Two drive tubes of a pool cleaner end in a hollow head that leads their water to one hose swivel. The head is split on the plane X 0; this part is one half. Datum: Z runs up midway between the tubes, and Z 0 is the top of the collar that ties the halves; mm.
- Tube: 35 outside, axis at X 22, end at Z -16.
- Collar: from Z -19.5 to 0, its bore round each tube 39.1 across at the bottom and widening upward by 0.6 degrees a side.
- Swivel bush: 41.8 across and 7 deep, hanging from a flange at Z 68.5, on the Z axis.
- Swivel nut: one lug to each half, 8 wide, inner radius 23.25, from Z 61 to 64.2. The nut's bore has radius 24.85. It turns on by 50 degrees, by hand, and must click and stop.
- 12 mm seeds pass from either tube.
- Hose pull 100 N, so 50 N a lug.
- Sun, chlorine; 100,000 a year, two to a head.

The water has to come up two tubes and leave on the line between them, round a closed loop. No core could leave that in one piece, so the split lets it draw out of each half. I make the halves identical: turned half round the Z axis, one fits the other, and one tool makes all 100,000. For that the seam has a 1.2 mm lip on one side and its rebate on the other.

Inside, a U-bend joins the two tubes. From it a loop inside a 78 mm ball leads round both sides to the neck. Walls are 2.5 mm there, 2.1 mm at the neck, and round the tube 1.9 mm at the socket's floor and 1.4 mm at its mouth.

The socket is 22 mm deep and 35.1 mm at its floor, for solvent cement; outside it tapers to suit the collar. Half of a 42 mm bore takes the bush.

For the nut each half carries a ledge 4.3 mm thick, a stop at its end, and a bump that lifts the lug by 0.4 mm.

ASA cements well and stands the sun. It is injection moulded, parted on the seam, with slides for the socket and the neck's end.

The model, in build123d:

```python
"""Manifold shell. Two of these, one turned half round the Z axis, make the manifold."""

import math
from functools import cache
from build123d import *

TUBE_D, TUBE_OFFSET = 35, 22
SOCKET_DEPTH, SOCKET_FLOOR_R, SOCKET_BORE_R = 22, TUBE_D / 2 + 0.05, 16.3  # for solvent cement
WALL, DRAFT, LEAD_IN = 2.5, 0.6, 0.6
SHOULDER_S, HEAD_SOCKET_LENGTH, HEAD_SOCKET_R = 549, 38, 19.2
ELBOW_Z, ELBOW_R = 4, 20
BALL_Z, BALL_R, CREASE_R, CREASE_FILLET, EYE_R = 30, 39, 24.5, 3.5, 18
HEAD_RIM_R, HEAD_RIM_Z, HEAD_WEB_T, HEAD_WEB_REACH = 30, 58, 2.4, (29, 26)
HEAD_NECK_R, HEAD_BORE_R, HEAD_NECK_TOP, HEAD_THROAT, LAP, LAP_LENGTH = 23.1, 21, 68.5, 1.5, 1.2, 50
PORT = [(0, 8), (15, 8), (15, 16), (9.5, 21.5), (4, 25), (0, 27)]  # from the U-bend into the loop
LUG_W = 8
LUG_H = 3.2
CAM_R = 24.7
CAM_REACH = 14
CAM_STOP_W = 3
DETENT, DETENT_ANGLES = 0.4, (10, 14, 19)  # how far it lifts the lug; its foot, crest and foot round the neck
SEAT_PLAY = 0.15
LATCH_PLAY = 0.4


def sin(degrees):
    return math.sin(math.radians(degrees))


def cos(degrees):
    return math.cos(math.radians(degrees))


def tan(degrees):
    return math.tan(math.radians(degrees))


SLOPE = tan(DRAFT)
STANDING = (Align.CENTER, Align.CENTER, Align.MIN)
NUT_S = SHOULDER_S + HEAD_RIM_Z + WALL + 0.1 + LATCH_PLAY


def outline(points):
    """A face through these corners; a third number rounds that corner."""
    with BuildSketch() as sketch:
        with BuildLine():
            Polyline([p[:2] for p in points], close=True)
        make_face()
        for x, y, radius in (p for p in points if len(p) == 3):
            fillet(sketch.vertices().sort_by_distance((x, y, 0))[0], radius)
    face = sketch.face()
    return face if face.normal_at().Z > 0 else -face


def prism(points, plane=Plane.XZ, half=100):
    """An outline drawn out to both sides of its plane."""
    with BuildPart() as part:
        extrude(plane * outline(points), half, both=True)
    return part.part


def turned(points):
    """An outline of radii and heights, revolved about Z."""
    with BuildPart() as part:
        revolve(Plane.XZ * outline(points), Axis.Z)
    return part.part


def rib(shape, height, thickness, across=Plane.YZ):
    """A plate at this height that thins away from the parting line, for draft."""
    thin = thickness / 2 - 40 * SLOPE
    with BuildPart() as part:
        extrude(Pos(0, 0, height) * shape, thickness, both=True)
        add(prism([(-40, height - thin), (0, height - thickness / 2), (40, height - thin),
                   (40, height + thin), (0, height + thickness / 2), (-40, height + thin)], across, 200), mode=Mode.INTERSECT)
    return part.part


def cement_socket():
    """The tapered bore for a tube: its floor at z = 0, its mouth above."""
    mouth = SOCKET_FLOOR_R + SOCKET_DEPTH * SLOPE
    return [(SOCKET_FLOOR_R, 0), (mouth - LEAD_IN * SLOPE, SOCKET_DEPTH - LEAD_IN), (mouth + LEAD_IN / 2, SOCKET_DEPTH)]


def elbow(radius):
    """Half of the U-bend: a D-shaped section that rises from the shoulder and turns to the parting face."""
    with BuildSketch() as section:
        with BuildLine():
            Polyline((TUBE_OFFSET, radius), (0, radius + 0.4), (0, -radius - 0.4), (TUBE_OFFSET, -radius))
            ThreePointArc((TUBE_OFFSET, -radius), (TUBE_OFFSET + radius, 0), (TUBE_OFFSET, radius))
        make_face()
    with BuildPart() as part:
        extrude(section.sketch, ELBOW_Z, dir=(0, 0, 1))
        revolve(Pos(0, 0, ELBOW_Z) * section.sketch, Axis((0, 0, ELBOW_Z), (0, -1, 0)), 90)
    return part.part


def loop(inset):
    """Half of the loop that leads round the U-bend to the neck: a ball with a funnel sunk into it."""
    ball, eye = BALL_R - inset, EYE_R + inset
    crease = (CREASE_R + 0.85 * inset, math.sqrt(ball ** 2 - (CREASE_R + 0.85 * inset) ** 2))
    floor = [(eye, 0)] if inset else [(0, 0), (0, WALL), (eye + 0.4, WALL)]
    with BuildPart() as part:
        with BuildSketch(Plane.XZ) as section:
            with BuildLine():
                Polyline((ball, 0), *floor, crease)
                RadiusArc(crease, (ball, 0), ball)
            make_face()
            fillet(section.vertices().sort_by(Axis.Y)[-1], CREASE_FILLET - inset * 0.85)
        revolve(axis=Axis.Z)
    return Pos(0, 0, BALL_Z) * Rot(0, 90, 0) * part.part


@cache
def manifold_room():
    """The waterway in one shell."""
    throat = HEAD_RIM_Z - 1.2
    with BuildPart() as room:
        add(loop(WALL))
        add(elbow(ELBOW_R - WALL))
        add(prism(PORT, half=EYE_R + 5))
        add(prism([(0, WALL), (50, WALL + 50 * SLOPE), (50, HEAD_RIM_Z - 50 * SLOPE), (0, HEAD_RIM_Z)]), mode=Mode.INTERSECT)
        # the neck's bore, flared where the loop's two branches meet under it
        add(turned([(0, throat), (HEAD_BORE_R + HEAD_THROAT, throat), (HEAD_BORE_R + HEAD_THROAT, HEAD_RIM_Z), (HEAD_BORE_R, HEAD_RIM_Z + HEAD_THROAT),
                    (HEAD_BORE_R, HEAD_NECK_TOP), (0, HEAD_NECK_TOP)]))
        split(bisect_by=Plane.YZ)
    return room.part


def manifold_lap(side, play):
    """The lap along the loop's seam: a lip on the +Y side (1), its rebate on the other (-1)."""
    inner = BALL_R - WALL
    with BuildPart() as lap:
        with BuildSketch(Plane.YZ), Locations((0, BALL_Z)):
            Circle(inner + LAP + play)
            Circle(inner - 10 * play, mode=Mode.SUBTRACT)
            with Locations((side * BALL_R / 2, 0)):
                Rectangle(BALL_R, LAP_LENGTH + 2 * play, mode=Mode.INTERSECT)
        extrude(amount=-side * (LAP + play))
    return lap.part


def bayonet_cam():
    """The ledge that one of the nut's lugs turns under, clockwise, over a detent and up to a stop."""
    rim, ledge, inner = HEAD_RIM_Z + WALL - 0.5, NUT_S + LUG_H - SHOULDER_S, HEAD_NECK_R - 1
    seat = LUG_W / 2 + SEAT_PLAY
    radii = (HEAD_NECK_R - 0.05, HEAD_NECK_R + SEAT_PLAY + DETENT, HEAD_NECK_R - 0.05)
    detent = [(r * cos(a), r * sin(a)) for r, a in zip(radii, DETENT_ANGLES)]
    with BuildPart() as cam:
        add(turned([(inner, rim), (CAM_R, rim), (CAM_R, HEAD_NECK_TOP - LEAD_IN), (CAM_R - LEAD_IN, HEAD_NECK_TOP), (inner, HEAD_NECK_TOP)]))
        side = [(-seat - CAM_STOP_W, rim), (-seat, rim), (-seat, ledge), (CAM_REACH - 3, ledge), (CAM_REACH, ledge + 0.8), (CAM_REACH, HEAD_NECK_TOP), (-seat - CAM_STOP_W, HEAD_NECK_TOP)]
        extrude(Plane.YZ * outline(side), CAM_R + 1, mode=Mode.INTERSECT)
        extrude(Pos(0, 0, rim) * outline([*detent, (inner * cos(DETENT_ANGLES[1]), inner * sin(DETENT_ANGLES[1]))]), ledge - rim)
    return cam.part


def manifold_bore():
    """The tube's socket and the way from it to the U-bend."""
    floor = SOCKET_DEPTH - HEAD_SOCKET_LENGTH
    corners = [(0, WALL + 1.5), (SOCKET_BORE_R - 0.2, WALL + 1.5), (SOCKET_BORE_R, floor), *[(r, floor - z) for r, z in cement_socket()], (0, -HEAD_SOCKET_LENGTH)]
    return Pos(TUBE_OFFSET, 0, 0) * turned(corners)


with BuildSketch() as rim:
    Circle(HEAD_RIM_R)
with BuildPart() as web:
    add(prism([(0, BALL_Z), (HEAD_WEB_REACH[0], BALL_Z), (HEAD_WEB_REACH[1], HEAD_RIM_Z + 1), (0, HEAD_RIM_Z + 1)]))
    add(prism([(0, -HEAD_WEB_T / 2), (40, 40 * SLOPE - HEAD_WEB_T / 2), (40, HEAD_WEB_T / 2 - 40 * SLOPE), (0, HEAD_WEB_T / 2)], Plane.XY), mode=Mode.INTERSECT)
with BuildPart() as shell:
    add(loop(0))
    add(elbow(ELBOW_R))
    add(prism([(0, 0), (50, 0), (50, HEAD_RIM_Z + 1), (0, HEAD_RIM_Z + 1)]), mode=Mode.INTERSECT)
    add(rib(rim.sketch, HEAD_RIM_Z + WALL / 2, WALL + 0.2, Plane.XZ))
    with Locations((0, 0, HEAD_RIM_Z)):
        Cylinder(HEAD_NECK_R, HEAD_NECK_TOP - HEAD_RIM_Z, align=STANDING)
    # a web ties the U-bend to the rim
    add(web.part)
    split(bisect_by=Plane.YZ)  # the seam runs along the loop's ridge
    add(bayonet_cam())
    with Locations((TUBE_OFFSET, 0, -HEAD_SOCKET_LENGTH)):
        Cone(HEAD_SOCKET_R, HEAD_SOCKET_R + HEAD_SOCKET_LENGTH * SLOPE, HEAD_SOCKET_LENGTH, align=STANDING)
    add(manifold_room(), mode=Mode.SUBTRACT)
    add(manifold_bore(), mode=Mode.SUBTRACT)
    add(manifold_lap(1, 0))
    add(manifold_lap(-1, 0.1), mode=Mode.SUBTRACT)

result = shell.part
```
